Inside a drone's ASA covers, each arm's cable needs a fixed point so that folding the arm doesn't tug at its plugs. The only thing to hold on to is a round post of the cover, about 15.3 mm thick at that height and growing by 0.02 to 0.03 mm per millimetre toward its foot. The cable, about 15 mm thick, crosses the post at a right angle with its axis 17.5 mm from the post's, and is held by an ordinary cable tie 13 mm to the left or right of it. Four go into each drone, 80,000 a year, and they are never taken off.

Moulding the bar onto the post itself would put an undercut into a large cover mould, so a small separate piece is cheaper. It is ASA like the cover, and solvent cement joins the two for good.

A ring 8 mm high slides down over the post. Its bore tapers with the post, from 15.5 mm below to 15.3 mm above, which leaves a thin gap for the cement. The ring's wall is about 2 mm.

Across one side runs a flat bar, 44 mm long and 3 mm thick, with its face 10 mm from the post's axis, where the cable rests against it. The tie goes round the bar between the ring and a lip near the end, which stops it from slipping off. Both ends are alike, so one part serves cables on the left and on the right.

The model, in build123d:

```python
"""Tie bar. Slid onto a cover's post and cemented; an arm's cable is tied to it"""

import math
from build123d import *

SIDES = (1, -1)
DRAFT = 1.5
POST_DRAFT = {1: 0.8, -1: 0.6}
TIE_BAR_DROP, TIE_BAR_FACE, TIE_BAR_Y, POST_D = {1: 46, -1: 62}, 10, 13, 14  # all posts are as thick where their tie bars sit


def slope(degrees):
    return math.tan(math.radians(degrees))


def rect(w, h, x=0, y=0):
    return [(x - w / 2, y - h / 2), (x + w / 2, y - h / 2), (x + w / 2, y + h / 2), (x - w / 2, y + h / 2)]


def span(x0, x1, y0, y1):
    return [(x0, y0), (x1, y0), (x1, y1), (x0, y1)]


def outline(corners, r=0, inset=0, z=0):
    """A closed sketch through corners (x, y) or (x, y, radius), moved inward by inset."""
    points = [Vector(c[0], c[1], z) for c in corners]
    hand = math.copysign(1, sum(a.cross(b).Z for a, b in zip(points, points[1:] + points[:1])))
    runs = []
    for k, p in enumerate(points):
        a, b = (p - points[k - 1]).normalized(), (points[(k + 1) % len(points)] - p).normalized()
        turn = math.atan2(a.cross(b).Z, a.dot(b))
        p = p + Vector(0, 0, hand).cross(a + b).normalized() * (inset / math.cos(turn / 2))
        radius = corners[k][2] if len(corners[k]) > 2 else r
        if radius:
            radius = max(radius - inset * hand * math.copysign(1, turn), 0.3)
            back = radius * abs(math.tan(turn / 2))
            runs.append((p - a * back, p + (b - a).normalized() * (radius / math.cos(turn / 2) - radius), p + b * back))
        else:
            runs.append((p,))
    edges = []
    for run, after in zip(runs, runs[1:] + runs[:1]):
        edges += [Edge.make_three_point_arc(*run)] if len(run) > 1 else []
        edges.append(Edge.make_line(run[-1], after[0]))
    return Wire(edges)


def prism(corners, z0, z1, draft=0, r=0, inset=0, at=Plane.XY, end_r=0):
    """The sketch extruded from z0 to z1, narrowing by the draft; end_r rounds its edges at z1."""
    first = outline(corners, r, inset, z0)
    if draft:
        solid = Solid.make_loft([first, outline(corners, r, inset + abs(z1 - z0) * slope(draft), z1)], ruled=True)
    else:
        solid = Solid.extrude(Face(first), (0, 0, z1 - z0))
    return at * (solid.fillet(end_r, solid.edges().group_by(Axis.Z)[-(z1 > z0)]) if end_r else solid)


def spun(profile, at=Plane.XY):
    """The profile of (radius, z) or (radius, z, fillet) revolved about z."""
    return at * Solid.revolve(Plane.XZ * Face(outline(profile)), 360, Axis.Z)


def peg(d, z0, z1, draft=0, x=0, y=0, at=Plane.XY):
    return at * (Pos(x, y) * spun([(0, z0), (d / 2, z0), (d / 2 - abs(z1 - z0) * slope(draft), z1), (0, z1)]))


def pad(corners, z0, z1, draft=DRAFT, **more):
    add(prism(corners, z0, z1, draft, **more))


def bosses(spots, d, z0, z1, draft=DRAFT, at=Plane.XY):
    add([peg(d, z0, z1, draft, x, y, at) for x, y in spots])


def wells(spots, d, z0, z1, draft=0, at=Plane.XY):
    add([peg(d, z0, z1, draft, x, y, at) for x, y in spots], mode=Mode.SUBTRACT)


CENTRE = [(0, 0)]

with BuildPart() as bar:
    bosses(CENTRE, 2 * TIE_BAR_FACE - 0.5, -4, 4, 1)
    pad(span(TIE_BAR_FACE - 3, TIE_BAR_FACE, -TIE_BAR_Y - 9, TIE_BAR_Y + 9), -4, 4, 1, r=1)
    for s in SIDES:
        pad(rect(5, 2.5, TIE_BAR_FACE - 3.5, s * (TIE_BAR_Y + 7.5)), -4, 4, 1, r=1)
    wells(CENTRE, POST_D + 2 * (TIE_BAR_DROP[-1] + 4) * slope(POST_DRAFT[-1]) + 0.1, -4, 4, POST_DRAFT[-1])

result = bar.part
```
